- Job: carries one driven wheel of a patrol robot and lets it follow the floor.
- Datum: the pivot axis, on the arm's centre plane.
- Pivot pin: shank 15.97 mm across and 30.75 mm long. A shoulder on one side and a washer on the other clamp the arm.
- Wheel axle: centre 140 mm behind and 12.7 mm below the datum; 16 mm across, with level flats 13 mm apart. It must not turn. A plate below presses it upward, with four 6.6 mm holes on 17 × 32 mm.
- Coil spring, 26 mm outside, presses down 78 mm behind the datum, round a fixed upright post of 9.5 mm.
- Swing: 5.3 degrees up, 6.3 down. A plate edge 92 mm behind and 22.9 mm below the datum stops the droop. A rubber buffer round the post, 18 mm across and with its underside 18.8 mm above the datum, lands on the arm and stops the rise.
- Loads: spring 180 N; tyre 137 N, 66 mm to one side; motor torque up to 12 N m.
- Indoors, sometimes wet. 240 a year.

The arm needs accurate holes in a plain body, so I saw it from 31.75 × 25.4 mm flat bar in 6061-T6 and mill only where something fits. The bar's width leaves the 30.75 mm shank 1 mm short, so the pin's screw clamps the arm. Half its height puts the underside 12.7 mm below the pivot, where the droop's stop needs it.

The axle lies in a slot 16.1 mm wide and 6.5 mm deep, whose floor meets the upper flat. Four M6 threads, 16 mm deep, take the clamp plate's screws.

A pocket 27 mm wide and 2 mm deep centres the spring. The buffer lands on its floor, 10.7 mm above the pivot, which gives the 5.3 degrees of rise; on the bar's top it would stop the arm at 4. The post's hole is 14.5 mm, because the arm tilts round a post that does not: at full droop about 0.6 mm remains.

That hole is the weakest section. There, 12 N m plus 137 N × 62 mm makes 20.5 N m; over about 1,570 mm³ that is 13 MPa in bending, far below yield; the wheel's offset adds little.

CAD program (build123d, mm):

```python
"""Swing arm. Built about its pivot; it trails along y."""

from typing import NamedTuple
from build123d import *

UP = (0, 0, 1)
DOWN = (0, 0, -1)
ON_BASE = (Align.CENTER, Align.CENTER, Align.MIN)
PITCH = {3: 0.5, 4: 0.7, 5: 0.8, 6: 1.0, 8: 1.25, 12: 1.5}  # ISO 261; M12 is a fine pitch
EDGE = 0.5  # lead-in at both mouths of the pivot bore


def grid(x, y):
    """Four spots, symmetric about both axes."""
    return [(-x, -y), (x, -y), (-x, y), (x, y)]


AXLE_D = 16
AXLE_AF = 13
SWING_W, SWING_H, SWING_L, SWING_TAIL = 31.75, 25.4, 140, 26  # flat bar; pivot to axle; beyond the axle
AXLE_SLOT_W = AXLE_D + 0.1
AXLE_SCREWS = grid(8.5, 16)
PIN_SHANK_D = 16
SPRING_ARM = 78
SPRING_POST_HOLE = 14.5
SPRING_POCKET = 2
SPRING_D = 26


class Drilling(NamedTuple):
    """A drilled hole: where it starts, its way, size and depth, its thread and its countersink, and whether it is reamed."""
    at: tuple
    along: tuple
    d: float
    depth: float
    tap: float = 0
    tap_depth: float = 0
    sink: float = 0
    through: bool = False
    reamed: bool = False


def tapped(m, spots, along, depth, through=False):
    return [Drilling(p, along, round(m - PITCH[m] + 0.01, 1), depth + (0 if through else 3 * PITCH[m]), m, depth, 0, through) for p in spots]


def plain(d, spots, along, depth, sink=0, through=True):
    return [Drilling(p, along, d, depth, sink=sink, through=through) for p in spots]


def facing(point, way, x_way=None):
    """A place at the point whose z axis looks the given way."""
    return Location(Plane(point, x_dir=x_way, z_dir=way))


def drill(holes):
    """Takes the holes out of the piece that is being built."""
    cutters = []
    for h in holes:
        before, after = 0.3 * bool(h.through or h.tap or h.sink), 0.6 * h.through
        wall = [(h.d / 2, h.depth + after)]
        if h.tap:
            wall = ([] if h.through else wall + [(h.d / 2, h.tap_depth)]) + [(h.tap / 2, h.tap_depth + after)]
        mouth = [(h.d / 2, (h.sink - h.d) / 2), (h.sink / 2 + before, -before)] if h.sink else [(wall[-1][0], -before)]
        section = Face(Wire.make_polygon([(r, 0, z) for r, z in [(0, -before), (0, wall[0][1]), *wall, *mouth]]))
        cutters.append(facing(h.at, h.along) * Solid.revolve(section, 360, Axis.Z))
    if cutters:
        add(cutters, mode=Mode.SUBTRACT)


AXLE_HOLES = tapped(6, [(x, SWING_L + y, -SWING_H / 2) for x, y in AXLE_SCREWS], UP, 16)
SPRING_SPOT = (0, SPRING_ARM, SWING_H / 2)

with BuildPart() as arm:
    with Locations((0, -SWING_H / 2, 0)):
        Box(SWING_W, SWING_H / 2 + SWING_L + SWING_TAIL, SWING_H, align=(Align.CENTER, Align.MIN, Align.CENTER))
    with Locations((0, SWING_L, -SWING_H / 2)):  # takes the axle by its flats
        Box(SWING_W, AXLE_SLOT_W, AXLE_AF / 2, align=ON_BASE, mode=Mode.SUBTRACT)
    drill(plain(SPRING_POST_HOLE, [SPRING_SPOT], DOWN, SWING_H) + plain(SPRING_D + 1, [SPRING_SPOT], DOWN, SPRING_POCKET, through=False) + AXLE_HOLES)
    for s in (-1, 1):
        drill(plain(PIN_SHANK_D, [(s * SWING_W / 2, 0, 0)], (-s, 0, 0), SWING_W / 2, PIN_SHANK_D + 2 * EDGE))

result = arm.part
```
